Five contacts in a 500 V DC car-charging plug need a backstop. Counted from the earth contact, the two power contacts lie 42 mm up and 13.5 mm to each side, the two signal contacts 11.2 mm down and 8 mm to each side. Their collars are 14, 11 and 7 mm across for power, earth and signal; the crimps behind are 8.2, 8.2 and 3.9 mm thick and 14 mm long. Two M4 pillars, 12 mm up and 12 mm to each side, carry the part. A 3 mm temperature probe, 20 mm long and itself insulated for 2.5 kV, must touch each power collar, centred 6.8 mm below that contact. The plug's shell slides over it: its inside runs from 19 mm below the earth contact to 53 mm above and is 50 mm wide, but two bosses, 6.6 mm high and centred 21 mm up, leave only 29 mm between them. Plugging in pushes with up to 100 N. It must insulate, and go out by itself if it burns. 300 a year.

Live metal and a fire requirement rule out the usual printed nylon, so I mould it in a V0 polyamide with 30% glass. The shape opens in a simple two-part mould, parted at the face that the collars bear on, with draft on every wall and hole.

The base is a plate 5 mm thick that backs all five collars and, 28 mm wide in its lower part, passes between the shell's bosses with 0.5 mm to spare on each side. Ears round the pillars' screws widen it to 35 mm, but they end just below the bosses. If all 100 N lands on the power contacts, they sit 30 mm from the pillars: 3 N m on a 28 × 5 mm section is about 26 MPa, comfortable for this material.

Each hole passes its crimp but not its collar. Round every crimp stands a sleeve 20 mm high, 6 mm longer than the crimp, so bare metal ends inside it and the core's insulation begins there. Two smaller sleeves hold the temperature probes against the edges of the power collars.

The part in build123d (millimetres):

```python
"""Contact retainer. The collars bear on z = 0, and a sleeve stands round each crimp, out to the core's insulation.
x points up, and the earth contact is at x = -7, y = 0."""

from types import SimpleNamespace as Sizes
from build123d import *

BOND = 0.05  # room for glue, on the diameter of the probes' holes
DRAFT = 1.5
CLEARANCE = {2.5: 2.7, 3: 3.4, 4: 4.5, 6: 6.6, 8: 9}
AC_X = -7
AC_LENGTH = 30
DC_X = 35
DC_PITCH = 27
DC_LENGTH = 41
SIGNAL_X, SIGNAL_PITCH = AC_X - 11.2, 16
RETAINER = 5
RETAINER_SCREWS = [(5, -12), (5, 12)]
BARRIER, BARRIER_WALL = 20, 1.8  # the retainer's sleeve round each crimp
SENSOR_D, SENSOR_OFFSET = 3, 6.8  # a Pt1000 probe against the collar of each power contact
POWER = Sizes(name="Power contact", pin=8, d=12, wire=5.8, length=DC_LENGTH, at=[(DC_X, -DC_PITCH / 2), (DC_X, DC_PITCH / 2)])
EARTH = Sizes(name="Earth contact", pin=6, d=9, wire=5.8, length=AC_LENGTH, at=[(AC_X, 0)])
SIGNAL = Sizes(name="Signal contact", pin=3, d=5, wire=1.5, length=AC_LENGTH, at=[(SIGNAL_X, -SIGNAL_PITCH / 2), (SIGNAL_X, SIGNAL_PITCH / 2)])
CONTACTS = (POWER, EARTH, SIGNAL)
UP = (Align.CENTER, Align.CENTER, Align.MIN)


def block_outline(play=0):
    """The plate's outline, round all five collars."""
    with BuildSketch() as outline:
        with Locations((DC_X, 0)):
            SlotCenterToCenter(DC_PITCH, 18 + 2 * play, rotation=90)
        with Locations(((DC_X + SIGNAL_X - 6) / 2, 0)):
            RectangleRounded(DC_X - SIGNAL_X + 6 + 2 * play, SIGNAL_PITCH + 12 + 2 * play, 6 + play)
    return outline.sketch


SENSORS = [(x - SENSOR_OFFSET, y) for x, y in POWER.at]

with BuildPart() as plate:
    with BuildSketch():
        add(block_outline())
    extrude(amount=RETAINER, taper=DRAFT)
    with Locations(*RETAINER_SCREWS):
        Cone(5.5, 5.3, RETAINER, align=UP)
    for c in CONTACTS:
        with Locations(*c.at):
            Cone(c.wire / 2 + 1.9 + BARRIER_WALL, c.wire / 2 + 1.6 + BARRIER_WALL, BARRIER, align=UP)
    with Locations(*SENSORS):
        Cone(SENSOR_D / 2 + 0.3 + BARRIER_WALL, SENSOR_D / 2 + BARRIER_WALL, BARRIER, align=UP)
    for d, centres in (*((c.wire + 2.8, c.at) for c in CONTACTS), (SENSOR_D + BOND, SENSORS)):
        with Locations(*centres):
            Cone(d / 2, d / 2 + 0.2, BARRIER, align=UP, mode=Mode.SUBTRACT)
    with Locations(*RETAINER_SCREWS):
        Cone(CLEARANCE[4] / 2 - 0.1, CLEARANCE[4] / 2, RETAINER, align=UP, mode=Mode.SUBTRACT)

result = plate.part
```
